- A hand knob for a stool. One clamps the footrest, and an identical one clamps the height of the back.
- It turns a standard M8 x 50 hexagon bolt: head 13 mm across flats and 5.3 mm high. Datum: the underside of that head.
- At least 30 mm of the bolt's end must stay free for the thread.
- Tightening torque: 2.5 Nm by hand, without tools.
- Room: on the footrest, the stool's base lies 32 mm from the bolt's axis, and a lug ends 26 mm from the datum on the thread side.
- Wiped with detergent; must have no sharp edges.
- Quantity: 40,000 a year, two for each stool.

The knob has to pass 2.5 Nm from a bare hand to a bolt head, inside a 32 mm radius. I make it 58 mm across, so that finger and thumb push with 2.5 / 0.058 = 43 N each, and 14 shallow flutes stop them slipping.

It is moulded in PA6-GF30 straight over the bolt's head. The hexagon takes the torque, and no glue or press fit is needed. Plastic covers the head by 3.2 mm, and a boss runs down the shank to steady it.

A solid knob this thick would sink and cool slowly. It is cored from the bolt's side, which the user doesn't see, and this leaves a 3 mm top and a rim about 4 mm thick between flutes.

The rim ends 18.5 mm from the datum. That keeps 7 mm from the lug and leaves 31.5 mm of bolt free.

Left square, the ends of the rim and the boss and the edges of the flutes would miss the need for no sharp edges, and the fingers press on the flutes with 43 N. All of these are rounded by 1 mm, which the rim has room for even at the flutes, where it is 2.5 mm thick; the mould then parts 1 mm up from the rim's end.

The part in CadQuery (millimetres):

```python
"""Knob."""

import math

import cadquery as cq

STUD_HEAD = (13, 5.3)
KNOB_R, KNOB_TOP, KNOB_H, FLUTES, STUD_L = 29, 8.5, 27, 14, 50


def turned(profile):
    """A profile (r, z) revolved about z."""
    return cq.Workplane("XZ").polyline(profile).close().revolve(360, (0, 0, 0), (0, 1, 0))


def hexagon(flats, height):
    return cq.Workplane("XY").polygon(6, flats / math.cos(math.pi / 6)).extrude(height)


def make_stud():
    shank = cq.Workplane("XY").circle(4).extrude(-STUD_L)
    return hexagon(*STUD_HEAD).union(shank)


rim = KNOB_TOP - KNOB_H
body = (
    turned([(0, rim), (KNOB_R, rim), (KNOB_R - 1, KNOB_TOP), (0, KNOB_TOP)])
    .edges(">Z")
    .fillet(7)
)

flute = cq.Solid.makeCone(4, 5, KNOB_H)
flutes = (
    cq.Workplane("XY", origin=(0, 0, rim))
    .polarArray(KNOB_R + 2.5, 180 / FLUTES, 360, FLUTES)
    .eachpoint(lambda loc: flute.moved(loc), useLocalCoordinates=True)
)

# hollow around the hub: wide fillet at the outer wall, small ones at the hub
hollow = (
    turned(
        [
            (7, rim),
            (KNOB_R - 4, rim),
            (KNOB_R - 5, KNOB_TOP - 3),
            (10.5, KNOB_TOP - 3),
            (10, -3),
            (7.5, -3),
        ]
    )
    .edges(cq.selectors.RadiusNthSelector(4))
    .fillet(4)
    .edges("%CIRCLE")
    .filter(lambda e: 7.25 < e.radius() < 11)
    .fillet(1)
)

# no sharp edges: round the rim's end and the flutes (the rounds run on over the flutes' tops),
# then the hollow's mouth, at the rim and at the boss
outside = body.cut(flutes).edges().filter(lambda e: e.Center().z < 0).fillet(1)
result = (
    outside.cut(hollow)
    .edges("<Z and %CIRCLE")
    .filter(lambda e: 6 < e.radius() < KNOB_R - 3)
    .fillet(1)
    .cut(make_stud())
)
```
